Three contact pairs of a 240 V switch sit in this case, with a carrier sliding between them. Datum: front end x = 0, line of the contacts y = z = 0 (mm).
- Terminals: six, 0.8 thick, at y ±6.3, backs at x 1.5, 13.8 (facing +x) and 33.4 (facing -x). Legs 4.2 wide end in tangs 3.2 wide, 3.8 over barbs. Rivet tails Ø2.2 stand 0.3 proud of the legs' backs at z 0. Screw lands 5.6 wide at z 8.3, reaching 7.25 from the backs; 0.5 N m each.
- Bridges: 16.2 long across.
- Carrier: 4.4 wide, z -3 to 3.6, x 3 to 34, moving -2.6 and +0.9. Its heel bears on a spring Ø3.8 that ends at x 26.5, z -5; 24.6 long when free.
- A lid closes the middle at z 8.3. Wires run along it, 7 wide. Its four hooks, 1.8 wide at the case's floor and 1.1 thick, reach down at x 11.3 and 23.6 and catch outward under the case's floor, at y ±5.3, z -5.5.
- Housing: 19.6 wide inside, floor z -8.3, ribs at z -5.5, boss at x 38.9, z -3.1 for a 2.2 screw.
- 600 V insulation between poles, clean room; 30,000 a year.

Live metal rests on this part, so it is flame-retardant, glass-filled PBT in a CTI 600 grade, moulded with a straight pull.

Each pole has a chamber 5.7 mm long. The partitions are about 5 mm thick at the terminals, for creepage, but as a solid they would sink, so each is two walls with a 2.2 mm gap between. Above the lands the walls rise another 4 mm as barriers. They form bays that take the screws' torque and keep the wires under their clamps. The middle is cut away 7 mm wide for the wireway.

Each terminal stands in a groove, and its barbs bite 0.2 mm per side in a slit 3.4 mm wide. The side walls are 1.2 mm, which leaves 17 mm for the 16.2 mm bridges.

The trough under the carrier is long enough for the return spring at its free length. A slot in its floor lets a blade hold the spring back while the carrier goes in. A lug at the rear takes the fixing screw.

The part in CadQuery (millimetres):

```python
"""Block case. Three contact chambers between double walls, crossed by the carrier's guide and the wireway.
The front end is at x = 20.6; y and z count from the line of the contacts"""

from math import radians, tan
import cadquery as cq

DRAFT = 0.6
SLOPE = tan(radians(DRAFT))
PLAY = 0.15
SIDES = (-1, 1)
BARB_H = 0.3
BARB_BITE = 0.2
CASE_X0, CASE_W, CASE_WALL, CASE_END, POLE_PITCH = 20.6, 19.4, 1.2, 1.5, 12.3
PARTITION, PARTITION_CORE, BARRIER_H = 5, 2.2, 4  # creepage between poles: IEC 60947-1 asks 3.2 mm at 630 V, for CTI 600 and pollution degree 2
CASE_Z0, DECK_Z, LAND_Z, TROUGH_Z, LID_T = -5.5, -3.1, 8.3, -7.1, 1.2
HOOK_Y = 5.3
CARRIER_W = 4.4
HEEL_X = 28.6
HEEL_L = 2.5
STRIP_T = 0.8
STRIP_W = 5.6
LEG_W = 4.2
TANG_W = 3.2
CONTACT_Y = 6.3
TAIL_D = 2.2
TAIL_H = 0.3
CHAMBER_L = POLE_PITCH - PARTITION
CHAMBERS = [CASE_X0 + CASE_END + i * POLE_PITCH for i in range(3)]
PARTITIONS = [(x - PARTITION / 2, 0) for x in CHAMBERS[1:]]
CASE_X1 = CHAMBERS[2] + CHAMBER_L + CASE_END
BLOCK_SCREW_X = CASE_X1 + 4
BLOCK_SEAT_Z = DECK_Z + 2.3
BLOCK_LUG_W = 5
GUIDE_W = CARRIER_W + 2 * PLAY
WIREWAY_W = 2 * CONTACT_Y - STRIP_W
POLES = [(CHAMBERS[0], 1), (CHAMBERS[1], 1), (CHAMBERS[2] + CHAMBER_L, -1)]
RETURN_SPRING = (0.5, 3.8, 22, 24.6, 16)
TROUGH_X1 = HEEL_X + HEEL_L + RETURN_SPRING[4]


def level(z):
    """Opens a workplane at height z."""
    return cq.Workplane("XY", origin=(0, 0, z))


def span(z, x0, x1, width, radius=0):
    """Sketches a rectangle from x0 to x1 at height z, centred on y."""
    plane = cq.Workplane("XY", origin=((x0 + x1) / 2, 0, z))
    if radius:
        return plane.placeSketch(cq.Sketch().rect(x1 - x0, width).vertices().fillet(radius))
    return plane.rect(x1 - x0, width)


def terminals(inset):
    """Gives the terminals' places, moved from the chamber wall into the chamber by inset."""
    return [(wall + way * inset, s * CONTACT_Y) for wall, way in POLES for s in SIDES]


top, inside = LAND_Z + BARRIER_H, CASE_W - 2 * CASE_WALL
lean = 2 * (top - DECK_Z) * SLOPE
depth = top - DECK_Z
chamber_centres = [(x + CHAMBER_L / 2, 0) for x in CHAMBERS]

case = span(DECK_Z, CASE_X0, CASE_X1, CASE_W, 1).extrude(depth, taper=DRAFT)
case = case.union(span(DECK_Z, CASE_X0, CASE_X1, CASE_W, 1).extrude(CASE_Z0 - DECK_Z, taper=DRAFT))

lug_h = BLOCK_SEAT_Z - DECK_Z
lug = (
    span(DECK_Z, CASE_X1 - 1, CASE_X1 + 1.6, GUIDE_W + 4, 0.6)
    .extrude(lug_h)
    .union(span(DECK_Z, CASE_X1, BLOCK_SCREW_X, BLOCK_LUG_W).extrude(lug_h))
    .union(level(DECK_Z).moveTo(BLOCK_SCREW_X, 0).circle(BLOCK_LUG_W / 2).extrude(lug_h))
    .cut(level(DECK_Z).moveTo(BLOCK_SCREW_X, 0).circle(1.25).extrude(lug_h))
)
case = case.union(lug)

# chambers, cores of the partitions, guide; a groove for each terminal's leg and rivet tail
case = (
    case.cut(
        level(top)
        .pushPoints(chamber_centres)
        .rect(CHAMBER_L - 2 * STRIP_T + lean, inside + lean)
        .extrude(-depth, taper=DRAFT)
    )
    .cut(
        level(top)
        .pushPoints(PARTITIONS)
        .rect(PARTITION_CORE + lean, inside + lean)
        .extrude(-depth, taper=DRAFT)
    )
    .cut(span(top, CASE_X0 - 1, CASE_X1 + 0.5, GUIDE_W + lean).extrude(-depth, taper=DRAFT))
    .cut(
        level(top)
        .pushPoints(terminals(STRIP_T))
        .rect(2 * STRIP_T + lean, LEG_W + 0.1 + lean)
        .extrude(-depth, taper=DRAFT)
    )
    .cut(
        level(top)
        .pushPoints(terminals(0))
        .rect(2 * TAIL_H + lean, TAIL_D + 0.2 + lean)
        .extrude(-depth, taper=DRAFT)
    )
)

# a bay for each screw land, whose walls take the torque and keep the wire under its clamp; the wireway
case = case.cut(
    level(top)
    .pushPoints(chamber_centres)
    .rect(CHAMBER_L + 0.1, CASE_W + 1)
    .extrude(-BARRIER_H - STRIP_T, taper=DRAFT)
).cut(span(top, CASE_X0 - 1, CASE_X1 + 1, WIREWAY_W).extrude(-BARRIER_H - LID_T, taper=DRAFT))

# slits for the terminals' barbed tangs, windows for the lid's hooks
case = case.cut(
    level(DECK_Z)
    .pushPoints(terminals(STRIP_T / 2))
    .rect(STRIP_T, TANG_W + 2 * (BARB_H - BARB_BITE))
    .extrude(CASE_Z0 - DECK_Z)
).cut(
    level(DECK_Z)
    .pushPoints([(x, s * (HOOK_Y - 1.7 / 2)) for x, _ in PARTITIONS for s in SIDES])
    .rect(PARTITION_CORE - 0.2, 1.7)
    .extrude(CASE_Z0 - DECK_Z)
)

# the trough takes the return spring at its free length; a blade through the slot holds it back while the carrier goes in
case = (
    case.union(
        span(CASE_Z0, CHAMBERS[0] - 1, TROUGH_X1 + CASE_WALL, GUIDE_W + 2, 1)
        .extrude(TROUGH_Z - 1 - CASE_Z0, taper=DRAFT)
    )
    .cut(
        span(DECK_Z, CHAMBERS[0], TROUGH_X1 + 0.02, GUIDE_W - 0.05)
        .extrude(TROUGH_Z - DECK_Z, taper=DRAFT)
    )
    .cut(span(TROUGH_Z, CHAMBERS[0] + 0.1, HEEL_X + HEEL_L + 1, 1.5).extrude(-1))
)

result = case
```
